A robot vacuum's brush roller needs a body that carries its bristles and rubber blades. Positions are from its middle, in mm.

- At each end, a plug 14.9 across enters by 6.6 and is glued. It has two opposite keys, 2 wide and 2.6 long, which reach to radius 8.15, and a stem 6.4 across that goes in by 15.4. Its flanges stop the body at ±70.2.
- 84 bristle tufts, 2 in diameter with wire anchors, enter by 2.4. They stand in three equal rows, spaced 5 along the axis from ±2.5 to ±67.5. Each row twists by 80° from the middle to either end.
- Soft TPE blades are bonded between the rows. Bristles reach to radius 21.3 and blades to 19.
- 1,115 rpm, up to 0.13 N m. At worst the robot's 26 N rests on the middle; the bearings are about 144 apart.
- 100,000 a year.

I start from a tube, since both ends need a socket and a solid bar would sink and warp. ABS is stiff enough and bonds to TPE, so the blades can be moulded on directly. The outside is 20 mm across and 140.4 mm long.

The bore is 15 mm at the plugs, straight for 8 mm, and then narrows to 13.7 mm in the middle. Two core pins meet there and draw out of the ends. Keyways 2.2 mm wide take the torque and set the plugs' angle.

The wall at the plugs is 2.5 mm, which just takes a tuft's 2.4 mm grip. A tuft over a keyway would run 0.55 mm into the plug's key, and trimming it there would cut the fold that its wire anchor holds. So the keyways at both ends stand clear of the last tufts, 30° from the nearest, which leaves 1.8 mm of wall between keyway and hole. The drilling jig locates on the keyways, to keep that angle. With 26 N on the middle, the bending stress is 936 × 10 / 6125 = 1.5 MPa before the holes.

The 84 holes point in all directions along their twisted rows. Moulding them would take a slide for nearly every one, so they are drilled afterwards, right through the wall.

The model, in build123d:

```python
"""Roller core."""

import math
from build123d import *

SIDES = (1, -1)  # right, left
DRAFT = 0.6  # degrees, on the bore between the plugs' seats
SLOPE = math.tan(math.radians(DRAFT))
ROLLER_L = 144
CORE_R = 10
CORE_BORE = 15
PLUG_T = 1.8
PLUG_L = 8
PLUG_KEY_W, PLUG_KEY_L = 2, 2.6
ROWS, TWIST = 3, 80  # blades and rows of tufts take turns; each twists from the middle to both ends
ROLLER_ANGLE = 7  # degrees, sets the keyways 30 degrees clear of the nearest end tufts, which would run into the plugs' keys
TUFT_PITCH, TUFT_COUNT = 5, 14
ROLLER_TUFT_D = 2
TUFT_HOLE_DEPTH = 4.5  # through the core's wall


def outline(*corners):
    """A face through corners (x, y), or (x, y, radius) where one is rounded."""
    face = Face(Wire.make_polygon([c[:2] for c in corners]))
    for x, y, radius in (c for c in corners if len(c) > 2):
        face = face.fillet_2d(radius, [face.vertices().sort_by_distance((x, y, 0))[0]])
    return face if face.normal_at().Z > 0 else -face


def oblong(x0, x1, y0, y1, radius=0):
    return outline(*[(x, y, radius)[:3 if radius else 2] for x, y in ((x0, y0), (x1, y0), (x1, y1), (x0, y1))])


def prism(face, start, end):
    return Solid.extrude(Pos(0, 0, start) * face, (0, 0, end - start))


def block(x0, x1, y0, y1, start, end, radius=0):
    return prism(oblong(x0, x1, y0, y1, radius), start, end)


def rod(at, d, start, end):
    return Solid.make_cylinder(d / 2, abs(end - start), Plane((*at, min(start, end))))


def turned(*corners):
    """A section (radius, height) revolved about z."""
    return Solid.revolve(Plane.XZ * outline(*corners), 360, Axis.Z)


def cut(*solids):
    add(list(solids), mode=Mode.SUBTRACT)


O = (0, 0)
CORE_X = ROLLER_L / 2 - PLUG_T
BLADE_ANGLES = [360 * k / ROWS for k in range(ROWS)]
TUFT_PLACES = [(s * (k + 0.5) * TUFT_PITCH, blade + 180 / ROWS) for blade in BLADE_ANGLES for s in SIDES for k in range(TUFT_COUNT)]


def row_angle(x):
    """How far a row stands from its mean place at x: the rows meet as chevrons in the middle."""
    return TWIST * (0.5 - abs(x) / CORE_X)


def tuft_place(x, row):
    """Where a tuft leaves the core, with z along it."""
    return Rot(row + row_angle(x), 0, 0) * Location((x, 0, -CORE_R), (180, 0, 0))


def core_pin(s):
    """The bore from one end of the core to its middle, with a plain seat and two keyways for the plug."""
    r, start, end = CORE_BORE / 2, s * (CORE_X - PLUG_L), s * (CORE_X + 40)
    keyways = Rot(0, 0, -ROLLER_ANGLE) * block(-PLUG_KEY_W / 2 - 0.1, PLUG_KEY_W / 2 + 0.1, -r - 0.9, r + 0.9, s * (CORE_X - PLUG_KEY_L - 0.3), end)
    return Plane.YZ * (turned((0, 0), (r - SLOPE * abs(start), 0), (r, start), (r, end), (0, end)) + keyways)


def roller_core_blank():
    """The core as moulded, before it is drilled for its tufts."""
    with BuildPart() as core:
        Cylinder(CORE_R, 2 * CORE_X, rotation=(0, 90, 0))
        cut(*[core_pin(s) for s in SIDES])
    return core.part


with BuildPart() as core:
    add(roller_core_blank())
    cut(*[tuft_place(*at) * rod(O, ROLLER_TUFT_D, -TUFT_HOLE_DEPTH, 1) for at in TUFT_PLACES])

result = core.part
```
